In a dial gauge's gear movement, this plate bears the front pivots of two shafts and ties together the two posts that hold it off the rear plate. From the pinion shaft's axis (x right, y up), that shaft has a 2.45 mm journal at (0, 0), the sector's arbor has a 1.95 mm pivot at (26.58, -18.61), and the posts end in 3 mm spigots at (-8.6, 6.0) and (22, -30); a 7.5 mm standoff beside it at (15.5, -41.5) must stay clear. The loads are well under a newton, the shafts turn 270° and 25° in dry indoor air, and the gauge is built 10,000 times a year.

The plate's real task is to hold two pivot holes at the right distance, since that distance sets the gear mesh. It is blanked from 1.5 mm brass C260, which makes a good bearing for slow pivots and gives them 1.5 mm of length.

The pivot holes are 2.5 and 2.0 mm, so each shaft has 0.05 mm of play. They are punched small and reamed, 32.45 mm apart.

The post holes are 3.1 mm, at opposite ends of the plate, so the pivots lie between the supports. The spigots are staked over the front face.

The outline is a plain four-sided one with 4 mm corners, drawn round the four holes. Its rounded bottom corner passes the standoff with about 4.7 mm to spare. There are no bends or formed features, so the plate stays flat after blanking.

The part in OpenSCAD (millimetres):

```openscad
// Front plate.

$fn = 96;

MODULE = 0.3;
PINION_TEETH = 18;
SECTOR_TEETH = 198;
MESH_PLAY = 0.05;
PLATE_T = 1.5;
ARBOR_ANGLE = -35;
PIVOT_D = 2;
JOURNAL_D = 2.5;
ARBOR_AT = polar(MODULE * (PINION_TEETH + SECTOR_TEETH) / 2 + MESH_PLAY, ARBOR_ANGLE);
SPIRAL_OUT = 8;
POST_D = 5;
POSTS = [polar(SPIRAL_OUT + POST_D / 2, ARBOR_ANGLE + 180), [22, -30]];
POST_HOLE_D = 3.1;
CORNERS = [[23, -38], [33, -17], [-9, 12.5], [-15.5, 4.5]];
CORNER_R = 4;

function polar(r, angle) = [r * cos(angle), r * sin(angle)];

// A closed outline through corners (x, y), each rounded to radius r
module profile(corners, r) {
    offset(r = r)
        offset(delta = -r)
            polygon(corners);
}

module hole(d, at) {
    translate(at)
        circle(d = d);
}

linear_extrude(height = PLATE_T)
    difference() {
        profile(CORNERS, CORNER_R);
        hole(JOURNAL_D, [0, 0]);
        hole(PIVOT_D, ARBOR_AT);
        for (p = POSTS)
            hole(POST_HOLE_D, p);
    }
```
